The screws that fasten a robot's lower arm to its shoulder drive lie inside a round hub, reached through an opening in the hub's outer face. Something has to keep dust and fingers out of it.

- Opening: 284 mm in diameter.
- Hub: 344 mm outside, with its outer edge rounded by 4 mm. The face between is flat.
- Six M6 threads on a 308 mm circle about the hub's centre, the first 30° from the arm's length.
- It carries no load and seals against no pressure. The hub swings with the arm at up to 130°/s.
- It comes off when the screws are checked.
- Indoors, cardboard dust.

We need 400 a year.

With no load and no pressure, a flat disc is enough. I laser-cut it from 2 mm DC01 sheet and coat it. It weighs 1.3 kg and takes no forming tool.

The diameter is the one real choice. At 328 mm it overlaps the opening by 22 mm all round and leaves 6.7 mm of sheet outside each screw hole. It also ends 8 mm inside the hub's rim, so it lies wholly on the flat face and never rides up on the rounded edge.

The six holes are 6.6 mm, which gives M6 screws enough play for the tapped ring in the casting.

CAD program (CadQuery, mm):

```python
"""Arm lid."""

import cadquery as cq

CLEAR = {3: 3.4, 4: 4.5, 5: 5.5, 6: 6.6, 8: 9, 10: 11, 12: 13.5, 16: 17.5, 20: 22}
ARM_HUB_D = 344
ARM_LID_SCREWS = (6, 308, 6)
SHEET = 2

count, circle, screw = ARM_LID_SCREWS

result = (
    cq.Workplane("XY")
    .circle((ARM_HUB_D - 16) / 2)
    .extrude(SHEET)
    # The spots of a bolt circle; they straddle the x axis
    .faces(">Z")
    .workplane()
    .polarArray(circle / 2, 180 / count, 360, count)
    .hole(CLEAR[screw])
)
```
